- One of two plates that form the handle of a folding bicycle tool; the same piece serves both sides. 400,000 a year.
- Datum: inner face, midway between two pivots 60 mm apart. The plates stand 34 mm apart.
- At each pivot a 6.8 mm sleeve passes through. A 9.5 mm head, 2.75 mm high, clamps the outside with about 260 N and should not be the outermost feature. A 13 mm washer bears on the inside.
- With 12 N m on a bolt, each plate takes 100 N sideways at its pivots, in opposite directions, with its ends held square.
- A folded tool stops under the lower edge, 7.5 to 12.5 mm from the middle and 3.2 mm below the pivot line.
- Room: 10 mm outwards, 15 mm beyond each pivot.
- Rain, sweat, salt; carried in a pocket, so light.

The plate bends in an S: nothing at the middle, most at the pivots. At the head's edge, 25 mm out, it carries 2.5 N m on about 19 mm³, or 130 MPa. Beside the hole it is roughly 160 MPa. Aluminium 6061-T6, yielding at about 240, takes that at a third of steel's weight.

Drop forging allows two thicknesses. The ends are 3 mm thick and 14 mm across, with flat seats for the heads. The middle is 6 mm, so the heads lie 0.25 mm below it. The waist is 6.4 mm high, which puts its lower edge on the stop 3.2 mm below the pivots; its thickness makes it stiffer sideways than the ends.

The outline is symmetrical both ways, so one die serves both sides. The sides have 3 degrees of draft and the edges a 1 mm round, for the die and the hand. The 7 mm holes are drilled after ageing to T6, in one jig to hold the 60 mm. Black anodising protects the surface.

The part in FreeCAD (millimetres):

```python
"""Side plate."""

from math import cos, radians, sin, tan
import FreeCAD as App
import Part
from FreeCAD import Vector

SPAN = 60
END_R, END_T, WAIST_H, WAIST_T = 7, 3, 6.4, 6
WAIST_X, FLARE, WAIST_R, FLARE_R = 15, 20, 12, 16
RAMP_X, SEAT_X, RAMP_R = 16.5, 23, 4
DRAFT, EDGE_R = 3, 1
EYE_D = 7  # the holes for the 6.8 mm sleeves

flare = radians(FLARE)
flare_x = WAIST_X + (END_R - WAIST_H / 2) / tan(flare)
# lengths that the two roundings take off the lines beside them
waist_t, flare_t = WAIST_R * tan(flare / 2), FLARE_R * tan(flare / 2)


def outline(z):
    """Outline of the drafted plate at height z."""
    inset = z * tan(radians(DRAFT))
    waist_c = Vector(WAIST_X - waist_t, -WAIST_H / 2 - WAIST_R, z)
    flare_c = Vector(flare_x + flare_t, FLARE_R - END_R, z)
    end_r = END_R - inset

    # three points on each arc, counterclockwise around the plate
    waist = [waist_c + Vector(sin(a), cos(a), 0) * (WAIST_R + inset) for a in (0, flare / 2, flare)]
    flared = [flare_c - Vector(sin(a), cos(a), 0) * (FLARE_R - inset) for a in (flare, flare / 2, 0)]
    end = [
        Vector(SPAN / 2, -end_r, z),
        Vector(SPAN / 2 + end_r, 0, z),
        Vector(SPAN / 2, end_r, z),
    ]
    arcs = [waist, flared, end]
    arcs += [[Vector(p.x, -p.y, z) for p in reversed(arc)] for arc in (flared, waist)]
    arcs += [[Vector(-p.x, -p.y, z) for p in arc] for arc in arcs]

    edges = []
    for arc, following in zip(arcs, arcs[1:] + arcs[:1]):
        edges.append(Part.Arc(*arc).toShape())
        edges.append(Part.makeLine(arc[2], following[0]))
    return Part.Wire(edges)


plate = Part.makeLoft([outline(0), outline(WAIST_T + 1)], True, True)

# the middle ramps down to the screws' seats
profile = Part.makePolygon(
    [
        Vector(x, -2 * END_R, z)
        for x, z in [
            (SPAN, END_T),
            (SPAN, 2 * WAIST_T),
            (-SPAN, 2 * WAIST_T),
            (-SPAN, END_T),
            (-SEAT_X, END_T),
            (-RAMP_X, WAIST_T),
            (RAMP_X, WAIST_T),
            (SEAT_X, END_T),
            (SPAN, END_T),
        ]
    ]
)
outside = Part.Face(profile).extrude(Vector(0, 4 * END_R, 0))
bends = [
    e
    for e in outside.Edges
    if abs(e.CenterOfMass.y) < 0.01 and abs(e.CenterOfMass.x) < SEAT_X + 1
]
outside = outside.makeFillet(RAMP_R, bends)
plate = plate.cut(outside).removeSplitter()

# the rims of the top and the bottom, without the lines across the top
rims = []
for face in plate.Faces:
    u0, u1, v0, v1 = face.ParameterRange
    if abs(face.normalAt((u0 + u1) / 2, (v0 + v1) / 2).z) > 0.5:
        rims += [e for e in face.Edges if e.BoundBox.XLength > 0.01]
plate = plate.makeFillet(EDGE_R, rims)

eyes = [Part.makeCylinder(EYE_D / 2, WAIST_T, Vector(x, 0, 0)) for x in (-SPAN / 2, SPAN / 2)]
result = plate.cut(eyes).removeSplitter()
Part.show(result)
```
